We need 600 a year of the piece that holds the far end of a pivot pin. Each robot has two such pivots, one at each end of a cylinder that pulls with up to 85 kN; half of it comes through this piece.

Measure from the bearing's middle, along the pin. The bearing's inner ring ends at 19; it is Ø40 inside and Ø49 outside. The moving eye round it ends at 22 and has an opening of Ø60. The fork's cheek runs from 53 to 77, with a bore of Ø60. The pin is Ø40 and ends at 64.9.

An M12 screw comes through the pin from the other side and must pull everything together, clamping the inner ring only. The piece has to stay in the fork when the pin is drawn out. On one pivot it sits in a recess of Ø102, 28 deep.

One turned piece of C45 can carry the pin, clamp the ring and take the screw.

Its nose is Ø48, under the ring's 49, so it presses on the inner ring and nothing else. At 23 it steps up to Ø60, which leaves 1 mm beside the moving eye. That body runs through the cheek to a Ø96 flange, 10 thick, which sets its place on the fork's face and fits the recess.

The pin enters a Ø40 bore that ends at 65, just past the pin, so the screw clamps the ring and not the pin. Behind it are 22 mm of M12 thread, nearly two diameters.

The cheek sees 42,500 / (60 × 24) = 30 MPa on average, which is modest. The body is 0.07 under its bore and is bonded in, so it stays put when the pivot is taken apart.

The part in build123d (millimetres):

```python
"""Pivot nut."""

import math
from collections import namedtuple
from build123d import *

Facing = namedtuple("Facing", "name at d inner", defaults=(0,))  # a ring
Flat = namedtuple("Flat", "name at length width height", defaults=(3,))  # a rectangular pad
Bore = namedtuple("Bore", "name at d depth below cored", defaults=(0, True))  # below: diameter that is open under its floor
Holes = namedtuple("Holes", "name at spots d depth kind sunk", defaults=("drill", None))  # drill, tap or ream; sunk: counterbore (d, depth)
Flank = namedtuple("Flank", "name at path height")  # a wall that the side of an end mill cuts; at: the floor of that cut; path: the corners of the mill's centre
Keyway = namedtuple("Keyway", "name at length width depth")
Groove = namedtuple("Groove", "name at d width depth")  # for an O-ring, in a face
Underside = namedtuple("Underside", "name at size cutter")  # a square face that looks away from the tool, reached through a bore by a disc cutter
Backface = namedtuple("Backface", "name at d inner cutter")  # a ring behind a flange, reached round its edge by a disc cutter
Step = namedtuple("Step", "d length kind lead", defaults=("", 0))  # of a turned piece; kind: groove, relief (a rounded groove), thread (pitch 2), ground or drilled; lead: depth of a lead-in for a seal
Turned = namedtuple("Turned", "start outside inside", defaults=((),))  # steps along z from start
Round = namedtuple("Round", "u v r")  # in an outline: a boss that the edge runs round, or a hollow if r is negative
Screw = namedtuple("Screw", "pitch head clear sink key")
STOCK = 3  # machining stock on castings
FLANK_R = 10  # of the end mill
LEAD_IN, SEAL_LEAD = 0.6, 20  # a chamfer; the angle of a lead-in that a seal passes
RELIEF_R = 2
REAMING = 0.3
FINE_PITCH = 2
SCREWS = {3: Screw(0.5, 5.5, 3.4, 6.5, 2.5), 4: Screw(0.7, 7, 4.5, 8, 3), 5: Screw(0.8, 8.5, 5.5, 10, 4), 6: Screw(1, 10, 6.6, 11, 5),
          8: Screw(1.25, 13, 9, 15, 6), 10: Screw(1.5, 16, 11, 18, 8), 12: Screw(1.75, 18, 13.5, 20, 10), 16: Screw(2, 24, 17.5, 26, 14)}
PLUG_M, PORT_M = 9.73, 13.16  # Rp 1/8 for the taper plugs of the grease rooms; G 1/4 for the oil ports, which seal on a flat (ISO 1179)
PITCH = {m: s.pitch for m, s in SCREWS.items()} | {PLUG_M: 0.907, PORT_M: 1.337, 14: 1.5, 20: 1.5, 33: FINE_PITCH}  # M14 and M20 are fine, for sockets


def level(z):
    return Plane.XY.offset(z)


def tapped(name, at, spots, m, depth):
    return Holes(name, at, spots, m, depth, "tap")


FIT = 0.07
FORK_HALF = 77
PIN_SEAT = 65
CAP_D = 96
CAP_T = 10
CAP_SEAT = 60
EYE_BEARING = (40, 68, 38)  # sealed, with two rows of rollers and a groove for grease
EYE_WIDTH = 44


def stepped(start, *steps):
    """Steps from (diameter, the z where it ends, kind, lead)."""
    ends = [start, *(s[1] for s in steps)]
    return [Step(s[0], b - a, *s[2:]) for s, a, b in zip(steps, ends, ends[1:])]


CAP_NOSE = 48


def pivot_cap(gap, *bore):
    nose = EYE_BEARING[2] / 2
    return Turned(nose, stepped(nose, (CAP_NOSE, EYE_WIDTH / 2 + 1), (CAP_SEAT - FIT, FORK_HALF + gap), (CAP_D, FORK_HALF + CAP_T)), stepped(nose, (EYE_BEARING[0], PIN_SEAT), *bore))


PIVOT_NUT = pivot_cap(0, (8, FORK_HALF + CAP_T, "drilled"))
NUT_THREAD = tapped("tie screw", level(FORK_HALF + CAP_T), [(0, 0)], 12, PIN_SEAT - FORK_HALF - CAP_T)


def flat_face(edges):
    face = Face(Wire(edges))
    return face if face.normal_at().Z > 0 else Face(face.wrapped.Reversed())


def outline(corners):
    """A face through corners (u, v), or (u, v, radius) where they are rounded; with Rounds among them it runs anticlockwise."""
    runs, turns = [], []
    for a, b in zip(corners, [*corners[1:], corners[0]]):
        ra, rb = (c.r if isinstance(c, Round) else 0 for c in (a, b))
        heading = math.atan2(b[1] - a[1], b[0] - a[0]) + math.asin((ra - rb) / math.dist(a[:2], b[:2]))
        out = Vector(math.sin(heading), -math.cos(heading))
        runs.append((Vector(*a[:2]) + out * ra, Vector(*b[:2]) + out * rb, Vector(-out.Y, out.X)))
    for k, c in enumerate(corners):
        (_, arrive, come), (leave, _, go) = runs[k - 1], runs[k]
        back = c[2] * math.tan(math.radians(come.get_angle(go)) / 2) if len(c) > 2 and not isinstance(c, Round) else 0
        turns.append((arrive - come * back, come, leave + go * back))
    edges = []
    for k, (start, come, end) in enumerate(turns):
        edges.append(Edge.make_line(turns[k - 1][2], start))
        if (end - start).length > 1e-6:
            edges.append(Edge.make_tangent_arc(start, come, end))
    return flat_face(edges)


def wrap(circles, inset=0):
    """A face whose edge runs anticlockwise round circles (u, v, radius), like a belt."""
    return outline([Round(u, v, r - inset) for u, v, r in circles])


def block(u0, u1, v0, v1, r=0):
    return outline([(u, v, r) for u, v in ((u0, v0), (u1, v0), (u1, v1), (u0, v1))])


def pad(length, width, r=0):
    return block(-length / 2, length / 2, -width / 2, width / 2, r)


def oval(gap, d):
    """An upright pad for two holes."""
    return wrap([(0, -gap / 2, d / 2), (0, gap / 2, d / 2)])


def spun(corners, at=Plane.XY):
    """A solid of revolution about a plane's normal, from corners (radius, height)."""
    return at * Solid.revolve(Plane.XZ * outline(corners), 360, Axis.Z)


def tube(at, d, low, high, inner=0):
    return spun([(inner / 2, low), (d / 2, low), (d / 2, high), (inner / 2, high)], at)


def blind(f):
    """A tapped or reamed hole is blind, unless its depth is negative: then it runs through that much metal."""
    return f.kind != "drill" and f.depth > 0


def drill_depth(f):
    return abs(f.depth) + blind(f) * ((1.6 if f.d == PORT_M else 3) * PITCH[f.d] if f.kind == "tap" else 0.51)


def cutter(f):
    """The solids that a machined feature takes away."""
    if isinstance(f, Facing):
        return [tube(f.at, f.d, 0, STOCK + 2, f.inner)]
    if isinstance(f, Flat):
        return [Solid.extrude(f.at * pad(f.length, f.width, 10), f.at.z_dir * (f.height + 2))]
    if isinstance(f, Flank):
        return [Solid.extrude(f.at * wrap([(*a, FLANK_R), (*b, FLANK_R)]), f.at.z_dir * (f.height + 2)) for a, b in zip(f.path, f.path[1:])]
    if isinstance(f, Keyway):
        return [Solid.extrude(f.at.offset(1) * oval(f.length - f.width, f.width), f.at.z_dir * -(f.depth + 1))]
    if isinstance(f, Groove):
        return [tube(f.at, f.d + f.width, -f.depth, 0.01, f.d - f.width)]
    if isinstance(f, Underside):
        return [Solid.extrude(f.at * pad(f.size, f.size, f.cutter / 2), f.at.z_dir * -(STOCK + 2))]
    if isinstance(f, Backface):
        return [tube(f.at, f.d, -STOCK - 2, 0, f.inner)]
    if isinstance(f, Bore):
        r, low = f.d / 2, -f.depth - (f.below > f.d)
        return [spun([(0, low), (r, low), (r, -LEAD_IN), (r + LEAD_IN, 0), (r + LEAD_IN, 0.01), (r, 0.01), (r, STOCK + 2), (0, STOCK + 2)], f.at)]
    r, depth = f.d / 2, drill_depth(f)
    if blind(f):
        core = r - (PITCH[f.d] if f.kind == "tap" else REAMING) / 2
        section = [(0, -depth), (core, -depth), (core, -f.depth), (r, -f.depth)]
    else:
        section = [(0, -depth - 1), (r, -depth - 1)]
    if f.sunk:
        section += [(r, -f.sunk[1]), (f.sunk[0] / 2, -f.sunk[1])]
    hole = spun([*section, (section[-1][0], STOCK), (0, STOCK)])
    return [hole.moved(f.at.location * Pos(u, v)) for u, v in f.spots]


def machine(features):
    """Cuts the features from the part that is being built."""
    for f in features:
        add(cutter(f), mode=Mode.SUBTRACT, clean=False)


def sunken(s):
    return s.kind in ("groove", "relief")


def chamfers(steps, k, inside):
    """The depths of those at the two edges of step k; an edge that stands out gets one."""
    s, sizes = steps[k], []
    for other in (steps[k - 1] if k else None, steps[k + 1] if k + 1 < len(steps) else None):
        rise = (other.d - s.d if inside else s.d - other.d) / 2 if other else 9
        size = s.lead or (1.5 if s.kind == "thread" else LEAD_IN)
        sizes.append(0 if rise < (1 if s.lead else 1.1) or s.kind == "drilled" or other and sunken(other) else size if rise - size > 0.45 else rise)
    return sizes


def run_of(s):
    """The length of a step's chamfers for each mm of their depth."""
    return 1 / math.tan(math.radians(SEAL_LEAD)) if s.lead else 1


def contour(steps, start, inside=False):
    """(radius, z) along the steps of a turned piece."""
    points, z, way = [], start, -1 if inside else 1
    for k, s in enumerate(steps):
        r, (low, high) = s.d / 2, chamfers(steps, k, inside)
        points += [(r, z, RELIEF_R), (r, z + s.length, RELIEF_R)] if s.kind == "relief" else [(r - way * low, z), (r, z + low * run_of(s)), (r, z + s.length - high * run_of(s)), (r - way * high, z + s.length)]
        z += s.length
    return [p for k, p in enumerate(points) if not k or math.dist(p[:2], points[k - 1][:2]) > 1e-6]


t = PIVOT_NUT
cuts = [NUT_THREAD]

outside = contour(t.outside, t.start)
inside = contour(t.inside, t.start, True) if t.inside else [(0, t.start), (0, outside[-1][1])]
with BuildPart() as piece:
    revolve(Plane.XZ * outline(outside + inside[::-1]), Axis.Z)
    machine(cuts)

result = piece.part
```
